- Needed: 600 a year, four in each three-phase dry transformer.
- It lines the lower clamp's leg between two coil limbs, so that the core's lower yoke cannot touch earthed steel. Customers test the core's insulation to earth.
- Across, from the core's centre plane: the leg's inner face is at 155 mm, the yoke's taped side at 146 mm.
- The clamp is brought up to the finished core with the board already in it, bonded to the leg with epoxy. At least 4 mm must stay free to the tape.
- Along: limbs stand at 540 mm centres. At each, a steel tie plate with an 86 mm wide liner passes through the same gap as the board.
- Up, from the clamp's underside: ribs inside the clamp end at 33 mm, the lower yoke's flat sides reach from 51 to 159 mm, or from 38 to 160 mm at the taped lap midway between the limbs, and the leg's top edge, where other boards lie, is at 162 mm.
- No steady load; it may be brushed during assembly.
- Warm air, dust and damp.

This is a flat insulating lining with no steady load. Glass-epoxy strip suits it: it stays stiff when warm, takes up little damp and only needs sawing to length, which is cheap at 600 a year.

The thickness comes from the assembly. Between leg and tape there are 155 - 146 = 9 mm. A 4 mm board leaves 5 mm for the clamp to pass the core; a 6 mm board would leave 3 mm, less than the 4 mm asked.

The tie plates need the same gap, so the board stops short of them. Between two liners there are 540 - 86 = 454 mm. At 448 mm long, the board keeps 3 mm from each.

It is 86 mm high, and its upper edge stays 2 mm below the leg's, so the boards on top rest on the steel and not on this lining. Its lower edge is then at 162 - 2 - 86 = 74 mm, well above the ribs. The yoke's lowest 74 - 51 = 23 mm, and 74 - 38 = 36 mm at the lap, have no board beside them, but its flat side would meet the board 4 mm before the steel. It has no holes or steps, as epoxy holds it.

CAD program (CadQuery, mm):

```python
"""Long lap board.

x runs along the clamp from a limb's middle, y up from the board's lower edge
(74 above the clamp's underside), and z across, from the middle of its thickness.
"""

import cadquery as cq

TIE_PLATE_W = 80
TIE_LINER_RIM = 3
TIE_PLAY = 3
TIE_ROOM = TIE_PLATE_W / 2 + TIE_LINER_RIM + TIE_PLAY  # boards end so far from a limb's middle
PITCH = 540
YOKE_BOARD_H = 86
LAP_BOARD_T = 4
end = PITCH - TIE_ROOM
thick = LAP_BOARD_T

result = (
    cq.Workplane("XY")
    .box(end - TIE_ROOM, YOKE_BOARD_H, thick, centered=(False, False, True))
    .translate((TIE_ROOM, 0, 0))
)
```
